Background: a toy drone's camera lens sits in a small drum that tilts between two cheeks of its housing. The front half exists; design the half that closes it from behind. Datum: the tilt axis.

- Front half: 8.8 mm in diameter, about 11.5 mm wide, ending on the axis plane. Its 2.0 mm trunnions lie on that plane and run inward to 4.7 mm from the middle, so half their thickness stands into this part.
- A ribbon 6 mm wide and 0.15 mm thick folds over the top at the joint, then leaves toward the rear. The fold measures 2.2 mm from front to rear, half of it in this part.
- The housing's floor and roof lie 3.2 mm below and above the axis behind the drum. They are the only fixed faces to stop against.
- Travel: from level to 35 degrees down, pushed by finger, without straining the ribbon.
- Permanently joined; 50,000 a year.

Closing the drum is simple; limiting its travel is the real task. A lug 1 mm thick stands out behind the drum to a radius of 5.5 mm. At that radius the housing's floor and roof are met 35.6 degrees either side of the middle, asin(3.2 / 5.5). A lug 36 degrees wide therefore leaves exactly 35 degrees of travel, from level to fully down. It sits 3.4 mm to one side, just past the ribbon's edge.

The rest is a half-round ABS shell with 1.0 mm walls, glued to the front half. Half-round seats, 0.03 mm larger in radius than the trunnions, drop over them and line up the two halves in height. Nothing locates them along the tilt axis, so they are glued in a nest that holds their ends flush.

A notch in the top edge makes room for the ribbon's fold, and a slot 6.3 mm wide and 2 mm high in the back lets it out 4.4 mm from the tilt axis, so it moves only about 2.7 mm over the whole travel.

The mould parts at the rim and needs no slides.

The part in build123d (millimetres):

```python
"""Drum back."""

import math
from build123d import *

WALL = 1.0
DRAFT = 0.7
CAMERA_H = 8.6
CAMERA_WALL = 1.1
DRUM_R = 4.4
DRUM_W = 11.6
DRUM_RANGE, DRUM_STOP_R = (0, 35), 5.5  # degrees below the horizon
BARREL = 7
BARREL_L = 5.3
TRUNNION = 2
TRUNNION_L = 1.7
RIBBON = (6, 2.2, 0.15)  # width, fold, thickness


def polar(radius, angle):
    return radius * math.cos(math.radians(angle)), radius * math.sin(math.radians(angle))


def block(xs, ys, zs):
    """A box between two x, two y and two z."""
    return Solid.make_box(*(abs(b - a) for a, b in (xs, ys, zs)), Plane((min(xs), min(ys), min(zs))))


def about(middle, size):
    return middle - size / 2, middle + size / 2


def peg(x, y, d, tip, root, draft=DRAFT):
    """A round boss or core pin along z, d across at its tip and drafted toward its root."""
    plane, length = Plane((x, y, tip), z_dir=(0, 0, root - tip)), abs(root - tip)
    return Solid.make_cone(d / 2, d / 2 + length * math.tan(math.radians(draft)), length, plane) if draft else Solid.make_cylinder(d / 2, length, plane)


def rib(xs, ys, tip, root):
    """A square rib along z, drafted from its tip toward its root."""
    more = 2 * abs(root - tip) * math.tan(math.radians(DRAFT))
    length, width, up = abs(xs[1] - xs[0]), abs(ys[1] - ys[0]), tip > root
    corner = Plane((min(xs) - more / 2, max(ys) + more / 2 if up else min(ys) - more / 2, root), x_dir=(1, 0, 0), z_dir=(0, -1 if up else 1, 0))
    return Solid.make_wedge(length + more, abs(root - tip), width + more, more / 2, more / 2, length + more / 2, width + more / 2, corner)


def drum_room(side, wall):
    inside = Solid.make_cylinder(DRUM_R - wall, DRUM_W, Plane.YZ.offset(-DRUM_W / 2))
    return inside & rib(about(0, DRUM_W - 2 * wall - 0.2), about(0, 3 * DRUM_R), side * DRUM_R, 0)


def drum_half(side):
    """Half of the drum that tilts the lens. Its z is the line of sight, its y points up."""
    with BuildPart() as half:
        Cylinder(DRUM_R, DRUM_W, rotation=(0, 90, 0))
        add(rib(about(0, DRUM_W - 0.2), about(0, 3 * DRUM_R), side * (DRUM_R + 1), 0), mode=Mode.INTERSECT)
        if side > 0:
            add(peg(0, 0, BARREL, BARREL_L, 2.2, 3))
            fillet(half.edges().group_by(Axis.Z)[-1], 0.5)
        add(drum_room(side, WALL), mode=Mode.SUBTRACT)
        add(block(about(0, RIBBON[0] + 0.3), (2, DRUM_R + 1), about(0, RIBBON[1] + 0.2)), mode=Mode.SUBTRACT)
    return half.part


def trunnions(more=0):
    return [Solid.make_cylinder(TRUNNION / 2 + more, TRUNNION_L + WALL + 0.1, Plane((way * (DRUM_W / 2 - WALL - 0.1), 0, 0), z_dir=(way, 0, 0))) for way in (-1, 1)]


half = drum_half(-1)
with BuildPart() as drum:
    add(half)
    with BuildSketch(Plane.YZ.offset(RIBBON[0] / 2 + 0.4)):  # a lug that meets the housing's floor and roof
        reach = math.degrees(math.asin((CAMERA_H / 2 - CAMERA_WALL) / DRUM_STOP_R))
        (z0, y0), (z1, y1) = polar(DRUM_STOP_R, 180 + reach + DRUM_RANGE[0]), polar(DRUM_STOP_R, 180 - reach + DRUM_RANGE[1])
        Polygon((y0, z0), (y1, z1), (y1, 0.4 - DRUM_R), (y0 / 2, 0.8 - DRUM_R), (y0, 2 - DRUM_R), align=None)
    extrude(amount=WALL, dir=(1, 0, 0))
    add(trunnions(0.03), mode=Mode.SUBTRACT)
    add(block(about(0, RIBBON[0] + 0.3), (-1, 1), (-DRUM_R - 1, -1)), mode=Mode.SUBTRACT)  # the ribbon's way out

result = drum.part
```
